Design the holder for a photoelectric sensor that looks down on packs passing through a banding machine. It hangs from the side of a horizontal 40 x 40 mm aluminium profile, whose 8 mm slot takes an M6 slot nut. The sensor is 50 x 50 x 18 mm and weighs 50 g; its centre is to lie 53 mm below the slot. It has two through holes for M4, diagonally placed 16 mm to either side of its centre and 16 mm above and below it. Fitters must be able to shift the sensor along the profile and tilt it a little. Packs pass beneath, so nothing may hang more than 30 mm below the sensor's centre. Fifty are made a year, for dry indoor use.

Shifting and tilting are both possible if a single M6 screw clamps the holder to the slot. The weight is only 50 g, so friction under that screw can hold the angle, though a knock will turn it.

The part is a flat plate of 3 mm S235, laser-cut to 54 x 100 mm, tumbled and zinc-plated. One 6.6 mm hole lies 53 mm above the sensor's centre. Two 4.5 mm holes match the sensor's diagonal pair.

The upper edge is level with the profile's top. The lower edge is 27 mm below the sensor's centre, 2 mm beyond its housing, so the plate rather than the lens takes a light touch from below. Nuts for the M4 screws sit behind the plate, clear of the profile.

CAD program (OpenSCAD, mm):

```openscad
// Eye plate.

$fn = 96;

CHORD = 120;
LOWER_CHORD_Z = 2395;
PROFILE = 40;
EYE_Z = 2262;
CLEARANCE_4 = 4.5;
CLEARANCE_6 = 6.6;

PROFILE_Z = LOWER_CHORD_Z - CHORD / 2 - PROFILE / 2;
EYE_SCREWS = [[-16, 16], [16, -16]];
EYE_PLATE_T = 3;

// Round holes, each centred on its point.
module holes(d, points) {
    for (p = points)
        translate(p) circle(d = d);
}

module rounded(w, h, r, at = [0, 0]) {
    translate(at)
        offset(r = r)
            square([w - 2 * r, h - 2 * r], center = true);
}

module plate() {
    rotate([90, 0, 90])
        linear_extrude(height = EYE_PLATE_T, center = true)
            difference() {
                rounded(54, 100, 5, [0, 23]);
                holes(CLEARANCE_6, [[0, PROFILE_Z - EYE_Z]]);
                holes(CLEARANCE_4, EYE_SCREWS);
            }
}

plate();
```
